This part holds the 24 copper bars of a 230 V motor's commutator and insulates them from each other and from the shaft, at up to 25,300 rpm and brush heat. Measured from the commutator's outer end, the bars are 19 mm long and lie between 12 and 14 mm radius with 0.5 mm gaps, each weighing about 1.35 g and having a dovetail root that reaches in to 10.2 mm radius, 1.7 mm wide at its widest and 0.9 mm at its neck; a brass bush of 14 mm outside diameter, pressed on the 11.03 mm shaft, sits from 4 to 16 mm, and an insulating sleeve of 15 mm diameter comes over the shaft from the winding side as far as 16.5 mm. Yearly need is 200,000.

Bakelite does not soften under brush heat as a thermoplastic would, and it can be moulded straight round the bars and the bush. It flows behind the dovetails, so no separate fixing holds the copper. At full speed a bar pulls 0.00135 x 2,649² x 0.0126 = 119 N. The narrowest rib between two roots is about 1.05 mm wide and 19 mm long, so it sees 119 / 20 = 6 MPa.

Between roots and bush lie 3.2 mm of insulation. The brass bush takes the press fit, which would crack bakelite, and the hub's bore beyond it clears the shaft by about 0.3 mm.

At the winding end a recess 3 mm deep and 15.2 mm across laps the insulating sleeve by 2.5 mm. That lengthens the path that carbon dust would have to bridge to reach the shaft. In the gaps between bars the bakelite stops at least 1.5 mm below the copper's surface, so the carbons do not ride on it as the copper wears.

CAD program (FreeCAD, mm):

```python
"""Commutator hub. It clears the shaft at its outer end, and laps the end insulator's sleeve at the other."""

import math
import FreeCAD as App
import Part
from FreeCAD import Vector

SLEEVE_R = 7.5
SLEEVE_LAP = 3
BARS, BAR_GAP, COMMUTATOR_R, HUB_R, COMMUTATOR_Z, COMMUTATOR_LONG = 24, 0.5, 14, 12, -32, 19
BAR_ROOT = [(10.2, 0.6), (10.5, 0.85), (11.3, 0.45), (HUB_R, 0.45)]  # half of the dovetail
BUSH_BORE, BUSH_D, BUSH_LONG = 11, 14, 12
BUSH_SHOULDER = COMMUTATOR_Z + COMMUTATOR_LONG - SLEEVE_LAP


def polar(radius, angle):
    return Vector(radius * math.cos(math.radians(angle)), radius * math.sin(math.radians(angle)), 0)


def both_sides(corners):
    """Half an outline and its mirror image across X."""
    return corners + [Vector(p.x, -p.y, 0) for p in reversed(corners)]


def arc(radius, start, end):
    """An arc about the origin, between two angles."""
    return Part.Arc(polar(radius, start), polar(radius, (start + end) / 2), polar(radius, end)).toShape()


def bar_section():
    """A wedge of drawn copper with a dovetail root."""
    neck = math.degrees(math.asin(BAR_ROOT[-1][1] / HUB_R))
    inner = 180 / BARS - math.degrees(math.asin(BAR_GAP / 2 / HUB_R))
    outer = 180 / BARS - math.degrees(math.asin(BAR_GAP / 2 / COMMUTATOR_R))
    root = [polar(HUB_R, neck)] + [Vector(x, y, 0) for x, y in reversed(BAR_ROOT[:-1])]
    edges = Part.makePolygon(both_sides(root)).Edges + [
        arc(HUB_R, -neck, -inner),
        Part.LineSegment(polar(HUB_R, -inner), polar(COMMUTATOR_R, -outer)).toShape(),
        arc(COMMUTATOR_R, -outer, outer),
        Part.LineSegment(polar(COMMUTATOR_R, outer), polar(HUB_R, inner)).toShape(),
        arc(HUB_R, inner, neck),
    ]
    return Part.Face(Part.Wire(edges))


section, seat = bar_section(), BUSH_SHOULDER - COMMUTATOR_Z
bore, bush, start = BUSH_BORE / 2 + 0.3, BUSH_D / 2, seat - BUSH_LONG

hub = Part.makeCone(HUB_R + 0.5, HUB_R + 0.3, COMMUTATOR_LONG)
hub = hub.cut(Part.makeCone(bore + 0.1, bore, start))
hub = hub.cut(Part.makeCylinder(bush, BUSH_LONG, Vector(0, 0, start)))
hub = hub.cut(Part.makeCone(SLEEVE_R + 0.1, SLEEVE_R + 0.2, COMMUTATOR_LONG - seat, Vector(0, 0, seat)))

bar = section.extrude(Vector(0, 0, COMMUTATOR_LONG))
hub = hub.cut([bar.rotated(Vector(0, 0, 0), Vector(0, 0, 1), i * 360 / BARS) for i in range(BARS)])

result = hub
Part.show(result)
```
